Blue light bars at the corners of a warehouse robot show people where it is. This part is the bar's visible face and also holds its lamp board.

- It fills an opening for a 138 × 24 mm outline with 5 mm corners, in a plastic panel 3 mm thick. The panel is bowed to a radius of 570 mm and leans back 3°, and the face must follow it flush. The opening is cut straight along the robot, 20.8° off square to the bar. On the face it leaves a gap of about 0.4 mm round the outline, but 1.5 mm at the end nearer the robot's middle, where the cut slants towards the lens.
- It is fitted from behind and may be bonded to the panel's back.
- Lamp board: 124 × 20 mm, six blue LEDs, holes 3.2 mm at 55 mm to each side of the middle, for 2.9 × 8 tapping screws. Its front lies 13 mm behind the outer face.
- The single LEDs should blend into a bar.
- Knocks from cartons.
- The same part at all four corners: 12,000 a year.

Light-diffusing blue polycarbonate, injection moulded, colours and spreads the light and survives a knock. The part is a shallow tray: a 2 mm face in the panel's curve with 2 mm side walls. The face is symmetrical about its middle, so one mould serves all four corners. Straight side walls would drag in the mould, so they lean in 1° towards the face, inside and out, and so does the flange's edge. The outline is true 5 mm behind the middle of the face, so the draft moves no edge by as much as 0.1 mm.

Behind the panel the tray widens into a 2 mm flange, 2 mm further out at the ends and 3.5 mm above and below. It stops the lens from being pushed out through the opening and gives the adhesive its area. A carton pushes the other way, inwards, and then only the bond holds the lens, so it can't be left out. It needs a tough adhesive that doesn't craze polycarbonate. Nearly all its area lies in the strips above and below, about 2 × 130 × 3 = 780 mm²; at the end nearer the robot's side the flange laps the panel by only 0.4 mm. The flange starts 3.1 mm behind the face, which leaves 0.1 mm for the bond.

Two 6 mm bosses stand on the back of the face, 55 mm to each side, and end 13 mm down. The board screws straight onto them, into 2.35 mm holes. That keeps the LEDs about 11 mm from the lens at the middle, so their spots can spread. Distance alone doesn't make a bar of them: through clear blue plastic they still show as six points. The polycarbonate is therefore a light-diffusing grade, which glows where the light falls on it, though it passes somewhat less than a clear one. Six LEDs between the bosses stand about 20 mm apart. Midway between two, the lens gets about half the light that it gets in front of one (2 × (11² / (11² + 10²))² = 0.6, against 1.1), so the bar is brighter at each LED but has no dark gap between them.

The part in build123d (millimetres):

```python
"""Light lens."""

import math
from build123d import *

SHELL_WALL = 3
SHELL_FOOT = 40
HALF_WIDTH, HALF_LENGTH, SIDE_R, END_R, CORNER_R = 318, 453, 3800, 580, 22
SIDE_LEAN, END_LEAN = math.tan(math.radians(1.5)), math.tan(math.radians(3))
END_CENTRE = END_R - HALF_LENGTH
BOND = 0.1
LIGHT_ANGLE, LIGHT_L, LIGHT_H, LIGHT_Z, LIGHT_SCREW_X, LIGHT_BOARD_BACK = 20.8, 138, 24, 223, 55, 13
DRAFT = 1.5
SIGNS = (1, -1)


def polar(r, angle):
    return r * math.cos(math.radians(angle)), r * math.sin(math.radians(angle))


def half_section(points):
    """The sketch of a turned shape from (radius, z) corners; a third number rounds that corner."""
    with BuildSketch(Plane.XZ, mode=Mode.PRIVATE) as s:
        with BuildLine():
            Polyline([p[:2] for p in points], close=True)
        make_face()
        for r, z, radius in (p for p in points if len(p) == 3):
            fillet(s.vertices().sort_by_distance((r, z, 0))[0], radius)
    return s.sketch


def pads(w, l, r, z0, z1, at=((0, 0),), taper=0, mode=Mode.ADD, plane=Plane.XY):
    """Blocks w by l at z0, with corners r, that lean in by taper on their way to z1."""
    with BuildSketch(plane.offset(z0), mode=Mode.PRIVATE) as s:
        with Locations(*at):
            RectangleRounded(w, l, r) if r else Rectangle(w, l)
    extrude(s.sketch, z1 - z0, taper=taper, mode=mode)


def bosses(d, root, tip, at=((0, 0),), draft=DRAFT, mode=Mode.ADD, plane=Plane.XY):
    """Drafted bosses, d across at the tip."""
    high = abs(tip - root)
    cones = [Solid.make_cone(d / 2 + high * math.tan(math.radians(draft)), d / 2, high, Plane((x, y, root), z_dir=(0, 0, tip - root))) for x, y in at]
    add([plane * c for c in cones], mode=mode)


def wall_row(z, inset=0):
    side, end = inset + (z - SHELL_FOOT) * SIDE_LEAN, inset + (z - SHELL_FOOT) * END_LEAN
    return z, HALF_WIDTH - side, HALF_LENGTH - end, SIDE_R - side, END_R - end, CORNER_R - inset


def end_band(outer, inner, z0=60, z1=270):
    """A layer of the bowed front wall, between two depths under its face."""
    with BuildPart(mode=Mode.PRIVATE) as p:
        revolve(half_section([(wall_row(z, d)[4], z) for z, d in ((z0, outer), (z1, outer), (z1, inner), (z0, inner))]), Axis.Z, 110)
    return Pos(0, END_CENTRE) * Rot(0, 0, -145) * p.part


def on_end(angle, z, inset=0):
    """A plane on the front wall: x to the right, y up, z outward."""
    x, y = polar(1, angle - 90)
    r = wall_row(z)[4]
    return Plane((r * x, END_CENTRE + r * y, z), x_dir=(-y, x, 0), z_dir=(x, y, END_LEAN)).offset(-inset)


def lens_layer(outer, inner):
    return on_end(LIGHT_ANGLE, LIGHT_Z).location.inverse() * end_band(outer, inner)


seat = SHELL_WALL + BOND
lean = 10 * math.tan(math.radians(1))  # 1 degree of draft; the sizes hold at z = -5, halfway up the blocks
with BuildPart() as p:
    for outer, inner, grow_l, grow_h, mode in ((0, seat + 2, 0, 0, Mode.ADD), (seat, seat + 2, 4, 7, Mode.ADD), (2, seat + 3, -4, -4, Mode.SUBTRACT)):
        with BuildPart(mode=mode):
            pads(LIGHT_L + grow_l + 2 * lean, LIGHT_H + grow_h + 2 * lean, 5 + grow_h / 4 + lean, -15, 5, taper=1)
            add(lens_layer(outer, inner), mode=Mode.INTERSECT)
    screws = [(s * LIGHT_SCREW_X, 0) for s in SIGNS]
    bosses(6, -4, -LIGHT_BOARD_BACK, screws, 1)
    bosses(2.35, -LIGHT_BOARD_BACK, -5, screws, 0.6, Mode.SUBTRACT)

result = p.part
```
